Fixed to the front of an air cylinder, this part carries an arm with a position sensor, about 0.5 kg in all. The datum is the rod's axis on the cap's front face. The cap is 75 mm square, with M8 threads on a 56.5 mm square. Around the axis stand a pilot, 45 mm across and 6 mm high, and a 35 mm nose that reaches 27 mm forward. The arm is a steel strip, 75 mm high, that runs parallel to the rod; its outer face is 55.5 mm to the right of the axis and it starts 32 mm forward. The part must come off without removing the 41 mm head from the 20 mm rod. M8 x 25 screws should enter the cap by 18 to 20 mm. Chips and dust are about; 400 are needed a year.

One leg has to lie on the cap and the other to run forward beside the rod, which is the shape of rolled angle. I saw a 75 mm slice, trim the forward leg to 37 mm and mill the inside to 6.5 mm thick. An M8 x 25 screw then enters the cap by 18.5 mm.

The forward leg's inner face lies 55.5 mm from the axis, so the strip fits against it with a 5 mm overlap for welding.

A 60 mm hole clears the pilot by 7.5 mm all round and leaves 5.45 mm of metal to the 9 mm screw holes. From it, a 28 mm slot opens to the left. Once unscrewed, the angle moves forward past the nose, and the 20 mm rod passes out through the slot while the head stays on.

S235 welds readily and is painted with the finished bracket.

The part in build123d (millimetres):

```python
"""Bracket angle. The face that lies on the cap is z = 0; the slot lets it pass sideways over the rod."""

from build123d import *

BOLT_SQUARE = 56.5  # ISO 15552 TG
BOLT_CLEAR = 9
CAP_SQUARE = 75
BRACKET_HEIGHT = CAP_SQUARE
ANGLE_WIDTH, ANGLE_LEG, ANGLE_THICK, ANGLE_ROOT = 100, 37, 6.5, 5
ANGLE_REACH = 62  # from the rod's axis to the heel
ANGLE_HOLE_D, ANGLE_SLOT = 60, 28
LAP_X = ANGLE_REACH - ANGLE_THICK
CORNERS = [(x * BOLT_SQUARE / 2, y * BOLT_SQUARE / 2) for x, y in ((1, 1), (-1, 1), (-1, -1), (1, -1))]

left = ANGLE_REACH - ANGLE_WIDTH
with BuildPart() as angle:
    with BuildSketch(Plane.XZ) as section:
        Polygon((left, 0), (ANGLE_REACH, 0), (ANGLE_REACH, ANGLE_LEG), (LAP_X, ANGLE_LEG), (LAP_X, ANGLE_THICK), (left, ANGLE_THICK), align=None)
        fillet(section.vertices().sort_by_distance((LAP_X, ANGLE_THICK))[0], ANGLE_ROOT)
    extrude(amount=BRACKET_HEIGHT / 2, both=True)
    with BuildSketch():
        Circle(ANGLE_HOLE_D / 2)
        Rectangle(CAP_SQUARE, ANGLE_SLOT, align=(Align.MAX, Align.CENTER))
        with Locations(*CORNERS):
            Circle(BOLT_CLEAR / 2)
    extrude(amount=ANGLE_THICK, mode=Mode.SUBTRACT)

result = angle.part
```
